When a walking aid's spring loads up, the wearer's shin pushes with up to about 115 N on a thin rigid shell in front of it (the spring pulls with 190 N at 145 mm from the ankle axis, and the shin pushes about 240 mm above that axis), and something soft must lie between them. The shell's inside follows the leg's cast with room for padding: its crest is 44 mm ahead of the ankle axis at 150 mm height, 55 mm at 230 and 62 mm at 300, and the shell runs from 166 to 318 mm height. On the lateral side, 21 mm ahead of the axis and 249 mm up, a 10 mm nut flange stands about 1.7 mm out of the shell; the padding is glued in after it, is worn against a sweaty leg, and is needed 20 times a year.

Spread over about 150 × 100 mm, 115 N is only 8 kPa, so a thin layer is enough, and a thin one wastes less of the spring's travel. I use 3.2 mm of closed-cell foam, which keeps sweat out. It is heat-formed between the cast and a matching cavity, so it fits the bony crest without wrinkles.

It covers the front of the shell and stops 21 mm ahead of the ankle axis, because the push comes on the front and the sides need to stay slim. That rear edge passes over the nut's centre; the foam is soft enough to close over the front half of the flange.

At the top it stands 2.5 mm above the shell, so that the hard edge does not meet the shin. At the bottom it reaches down to 163.5 mm height and so stands 2.5 mm out of the shell there too; foam that ended 2.5 mm inside would leave the shell's hard lower edge bare toward the shin. The rear corners are rounded to 5 mm, which makes them less likely to peel.

The part in build123d (millimetres):

```python
"""Shin liner."""

import functools
import math
from build123d import *

DRAFT_ANGLE = 1.5  # the shells slide off the positive
DRAFT = math.tan(math.radians(DRAFT_ANGLE))
LEG_EASE = 12  # each turn of a contour is blended over twice this height
HINGE_HALF = 51.5
LATERAL = [(0, HINGE_HALF), (46, HINGE_HALF), (74, 49), (128, 57.5), (182, 58.5), (235, 61), (314, 61), (340, 54)]  # z, half width
MEDIAL = [(0, HINGE_HALF), (46, HINGE_HALF), (85, 50), (135, 50), (185, 58.5), (235, 68.5), (312, 68.5), (340, 58)]
WIDTHS = {-1: LATERAL, 1: MEDIAL}
CALF_BACK = [(0, 62), (308, 62), (351, 52)]  # z, reach behind the ankle axis; its top leans in
CALF_FRONT, CALF_CORNER = 21, 0.39  # the corners' radius as a share of the width
SHANK_WALL, FREE_SIDE = 0.8, 0.2  # a formed shell is exact on the positive only, so its outside gets room
SHANK_OUT = SHANK_WALL + FREE_SIDE
TRIM_REACH = 95
LINER_SHOWS = 2.5  # it stands out at the shell's top and bottom edges
SHIN_FRONT = [(150, 44), (230, 55), (300, 62), (340, 61)]  # z, reach of the shin's crest
SHIN_START, SHIN_FULLNESS = 15, 2
SHIN_OPENS = 3 * DRAFT  # the lateral side stands open toward the rear
SHIN_BOTTOM, SHIN_TOP = 166, 318
SHIN_PAD, SHIN_PAD_REAR = 3.2, 21
SIDES = (-1, 1)


def contour(rows, at, ease):
    """The value of a table of straight runs whose corners are blended over twice ease."""
    slopes = [(b[1] - a[1]) / (b[0] - a[0]) for a, b in zip(rows, rows[1:])]
    value = rows[0][1] + slopes[0] * (at - rows[0][0])
    for (corner, _), before, after in zip(rows[1:], slopes, slopes[1:]):
        past = at - corner
        value += (after - before) * (max(past, 0) if abs(past) >= ease else (past + ease) ** 2 / (4 * ease))
    return value


def steps(first, last, count):
    return [first + (last - first) * k / count for k in range(count + 1)]


def bow(turn, fullness):
    """A unit U: straight legs before turn 0 (medial) and after 180 (lateral), a full curve between."""
    if not 0 < turn < 180:
        return (1, math.radians(turn)) if turn <= 0 else (-1, math.radians(180 - turn))
    across, along = math.cos(math.radians(turn)), math.sin(math.radians(turn))
    size = (abs(across) ** fullness + along**fullness) ** (1 / fullness)
    return across / size, along / size


def calf_corner(side, z):
    """Centre and radius of the round between one side of the shank frame and its back."""
    radius = CALF_CORNER * (contour(LATERAL, z, LEG_EASE) + contour(MEDIAL, z, LEG_EASE))
    y = radius - contour(CALF_BACK, z, LEG_EASE)
    return Vector(side * ((contour(WIDTHS[side], z, LEG_EASE) - radius) * math.hypot(1, DRAFT) + DRAFT * y), y, z), radius


def calf(z, turn):
    """The inside of the shank frame: a straight side from turn -30 to 0, a round corner, and a flat back whose middle is at 90."""
    side, turn = (1, turn) if turn < 90 else (-1, 180 - turn)
    centre, radius = calf_corner(side, z)
    arc, flat = radius * math.radians(90 - DRAFT_ANGLE), abs(centre.X - calf_corner(-side, z)[0].X) / 2
    run = max(turn, 0) / 90 * (arc + flat)
    rim = centre + Vector(side * radius, 0).rotate(Axis.Z, -side * (DRAFT_ANGLE + math.degrees(min(run, arc) / radius)))
    return rim + Vector(side * DRAFT, 1) * (CALF_FRONT - rim.Y) * max(-turn, 0) / 30 - Vector(side * max(run - arc, 0), 0)


def over_upright(rows, z):
    slope = contour(rows, z + 0.5, LEG_EASE) - contour(rows, z - 0.5, LEG_EASE)
    return (contour(rows, z, LEG_EASE) + SHANK_OUT * math.hypot(1, slope)) * math.hypot(1, DRAFT)


def shin(z, turn):
    """The inside of the shin shell, which laps over both uprights."""
    across, along = bow(180 - turn, SHIN_FULLNESS)
    y = SHIN_START + along * (contour(SHIN_FRONT, z, 2 * LEG_EASE) - SHIN_START)
    left = -over_upright(LATERAL, z) - 2 * DRAFT * SHIN_START + SHIN_OPENS * (y - SHIN_START)
    right = over_upright(MEDIAL, z) + DRAFT * y
    return Vector((left + right) / 2 + across * (right - left) / 2, y, z)


def outward(surface, level, turn):
    up, around = surface(level + 0.01, turn) - surface(level - 0.01, turn), surface(level, turn + 0.01) - surface(level, turn - 0.01)
    return up.normalized().cross(around.normalized()).normalized()


SECTIONS = {
    calf: (steps(0, 342, 38), steps(-30, 210, 24)),
    shin: (steps(154, 334, 20), steps(-50, 230, 28)),
}


@functools.cache
def positive(surface, grown=0.0):
    """The cast of the leg, grown by a layer, lofted through U-shaped sections."""
    levels, turns = SECTIONS[surface]
    sections = []
    for level in levels:
        points = [surface(level, turn) + outward(surface, level, turn) * grown for turn in turns]
        if level in (levels[0], levels[-1]):
            points = [Vector(p.X, p.Y, points[0].Z) for p in points]
        sections.append(Wire([Edge.make_spline(points, parameters=turns), Edge.make_line(points[-1], points[0])]))
    return Solid.make_loft(sections)


def rounded(corners):
    """A face from corners given as x, y and radius."""
    face = Face(Wire.make_polygon([c[:2] for c in corners]))
    for x, y, radius in corners:
        if radius:
            face = face.fillet_2d(radius, [face.vertices().sort_by_distance((x, y, 0))[0]])
    return face if face.normal_at().Z > 0 else -face


def pad_trim(side):
    top, bottom = SHIN_TOP + LINER_SHOWS, SHIN_BOTTOM - LINER_SHOWS
    return rounded([(TRIM_REACH, top, 0), (SHIN_PAD_REAR, top, 5), (SHIN_PAD_REAR, bottom, 5), (TRIM_REACH, bottom, 0)])


def trimmed(outline):
    """The room inside the trim lines of both sides."""
    with BuildPart() as room:
        for side in SIDES:
            extrude(Plane.YZ * outline(side), amount=TRIM_REACH, dir=(side, 0, 0))
    return room.part


def add_shell(surface, inner, outer, room):
    add(positive(surface, outer))
    add(room, mode=Mode.INTERSECT)
    add(positive(surface, inner), mode=Mode.SUBTRACT)


with BuildPart() as pad:
    add_shell(shin, -SHIN_PAD, 0, trimmed(pad_trim))

result = pad.part
```
